First gear in the drive that bends a robot's wrist. It sits on a servo motor's shaft, in oil.

1. Mating gear: module 4, 31 teeth, 20 degree pressure angle, hardened; centre distance 102 mm. Its teeth lie 22 to 48 mm from the motor's face.
2. Motor shaft: 24 mm across, 50 mm long, plain, with a key 8 × 7 × 25 mm let in 4 mm deep. An M6 thread in its end takes a screw and a disc 36 mm across.
3. Torque 11 N m continuous, 27 N m peak, both ways, at up to 2,860 rpm.
4. It must leave with the motor through a 130 mm hole.
5. 300 a year.

Centre distance and module fix the teeth: 2 × 102 / 4 − 31 = 20. The tip circle is 88 mm, well inside the 130 mm hole. At peak the teeth carry 27 N m / 40 mm = 675 N over 26 mm of width, which is light for module 4, so wear decides the steel. 16MnCr5 is turned, hobbed and case-hardened to match its hardened mate, and the bore is then ground.

The bore slides on with 0.01 mm of play on the radius, and a broached keyway takes the torque. At peak the key's side sees 2,250 N over 75 mm², or 30 MPa. A short hub, 52 mm across, ends 1 mm past the shaft's tip, so the end disc bears on the gear and not on the shaft.

Toward the motor nothing on the plain shaft stops the pinion. That is a weak spot: the end screw can push it up to 1 mm out of place, and then it is loose. A distance ring won't do, as it would rest on the motor's face, which stands still, and rub there. Before the pinion runs, a split clamp collar, 24 mm in the bore, 45 mm across and 15 mm wide, must be added to grip the shaft from 7 to 22 mm from the motor's face. That leaves 2 mm to the motor's centring rim, which stands 5 mm proud.

CAD program (build123d, mm):

```python
"""Bend pinion."""

from build123d import *
from math import atan2, cos, radians, sin, sqrt, tan

BIG, SMALL = 192, 155                   # square flanges
SHAFT = {BIG: 38, SMALL: 24}
SHAFT_LONG = {BIG: 80, SMALL: 50}
KEY = {BIG: (10, 8, 40), SMALL: (8, 7, 25)}      # DIN 6885
KEY_PLAY = 0.08                         # of the hub's keyway, D10
KEY_DEPTH = {BIG: 5, SMALL: 4}
BEND_MODULE = 4
BEND_PINION = 20
MOTOR5_X = 176
STOCK = 0.15                            # for the grinder, on turned seats
SLIDES = 0.01                           # play on a radius, of seats that are pushed together by hand


def gear_outline(module, teeth):
    """Involute teeth, 20 degrees, thinned for backlash."""
    pitch, tip, root = module * teeth / 2, module * (teeth / 2 + 1), module * (teeth / 2 - 1.25)
    base = pitch * cos(radians(20))
    thick = (3.1416 / 2 - 0.04) / teeth + tan(radians(20)) - radians(20)
    start = max(base, root)
    with BuildSketch(mode=Mode.PRIVATE) as s:
        Circle(root)
        with BuildSketch(mode=Mode.PRIVATE) as tooth:
            with BuildLine():
                flank = []
                for k in range(5):
                    r = start + (tip - start) * k / 4
                    roll = sqrt(max((r / base)**2 - 1, 0))
                    a = thick - (roll - atan2(roll, 1))
                    flank.append((r * cos(a), r * sin(a)))
                low = atan2(flank[0][1], flank[0][0])
                if base > root:         # the hob rounds the foot
                    low += 0.05 * module / root
                foot = ((root - 1) * cos(low), (root - 1) * sin(low))
                Line(foot, flank[0])
                Spline(*flank)
                Line(flank[-1], (flank[-1][0], -flank[-1][1]))
                Spline(*[(x, -y) for x, y in reversed(flank)])
                Line((flank[0][0], -flank[0][1]), (foot[0], -foot[1]))
                Line((foot[0], -foot[1]), foot)
            make_face()
        with PolarLocations(0, teeth):
            add(tooth.sketch)
    return s.sketch


def tooth_gaps(module, teeth, turn=0):
    """What the hob takes out of the blank."""
    with BuildSketch(mode=Mode.PRIVATE) as s:
        Circle(module * (teeth / 2 + 1) + 1)
        add(Rot(0, 0, turn) * gear_outline(module, teeth), mode=Mode.SUBTRACT)
    return s.sketch


def tip_radius(module, teeth):
    return module * (teeth / 2 + 1)


WHEEL5_X, WHEEL5_T = 128, 26            # teeth: their end away from the motor, whose face is at MOTOR5_X, and their width


def make_bend_pinion(raw=False):
    """z = 0 on the motor's face, z toward the shaft's tip. raw: turned, with stock for the grinder."""
    start, end, hub = MOTOR5_X - WHEEL5_X - WHEEL5_T, MOTOR5_X - WHEEL5_X, SHAFT_LONG[SMALL] + 1
    tip, bore = tip_radius(BEND_MODULE, BEND_PINION), SHAFT[SMALL] / 2 + SLIDES - (STOCK if raw else 0)
    with BuildPart() as p:
        with BuildSketch(Plane.XZ):
            Polygon((bore, start), (tip - 1, start), (tip, start + 1), (tip, end - 1), (tip - 1, end), (26, end), (26, hub), (bore, hub), align=None)
        revolve(axis=Axis.Z)
        if raw:
            return p.part
        with BuildSketch(Plane.XY.offset(start)):
            add(tooth_gaps(BEND_MODULE, BEND_PINION))
        extrude(amount=WHEEL5_T, mode=Mode.SUBTRACT)
        wide, high, long = KEY[SMALL]
        with Locations((SHAFT[SMALL] / 2 - KEY_DEPTH[SMALL], 0, start)):
            Box(high + 0.2, wide + KEY_PLAY, hub - start, align=(Align.MIN, Align.CENTER, Align.MIN), mode=Mode.SUBTRACT)
    return p.part


result = make_bend_pinion()
```
